Stiffen the corner of a gallows that holds a specimen over a test robot. A level beam meets an upright post; both are mild steel tube, 55 mm square with 3 mm walls. Take the inner corner, where the beam's underside meets the post's face, as zero. Your part's centreline should meet the beam 238 mm along and the post 238 mm down; the room nearer the load is kept for hands. The load hangs from the beam 442.5 mm from the post's centreline: 400 N either way in use, and 5.8 kN downward if the control fails. The gallows is painted as a whole and stands indoors. Only one gallows is being built, by a workshop that saws and welds.

I take the same 55 x 55 x 3 mm tube as the beam and post. Its sides then line up with theirs for welding, and there is no second section to buy for one piece.

Equal distances along beam and post make both ends 45° mitres, the simplest saw setting. The centreline is 238 x √2 = 336.6 mm long.

Strength hardly matters. Taking the corner as a hinge, the fault load gives 5,800 x 442.5 / 207 = 12.4 kN along the brace, or about 20 MPa over 611 mm² of steel. What the full section brings is stiffness in the corner.

Welding all round closes the tube, and heated air would blow through the last of the seam. A 4 mm hole in the short side, which faces the corner, lets it out.

The part in build123d (millimetres):

```python
"""Gallows brace. The origin is the middle of its centreline, not the inner corner; x runs along the brace, z toward that corner."""

import math
from build123d import *

TUBE, TUBE_WALL, TUBE_R = 55, 3, 4
BRACE_RUN = 238
BRACE_VENT_D = 4


def tube_section(plane):
    with BuildSketch(plane) as section:
        RectangleRounded(TUBE, TUBE, TUBE_R)
        RectangleRounded(TUBE - 2 * TUBE_WALL, TUBE - 2 * TUBE_WALL, TUBE_R - TUBE_WALL, mode=Mode.SUBTRACT)
    return section.sketch


BRACE_LENGTH = BRACE_RUN * math.sqrt(2)

with BuildPart() as brace:
    extrude(tube_section(Plane.YZ), amount=BRACE_LENGTH, both=True)
    for end in (-1, 1):
        split(bisect_by=Plane((end * BRACE_LENGTH / 2, 0, 0), z_dir=(-end, 0, -1)))
    with Locations((0, 0, TUBE / 2)):
        Cylinder(BRACE_VENT_D / 2, 3 * TUBE_WALL, mode=Mode.SUBTRACT)

result = brace.part
```
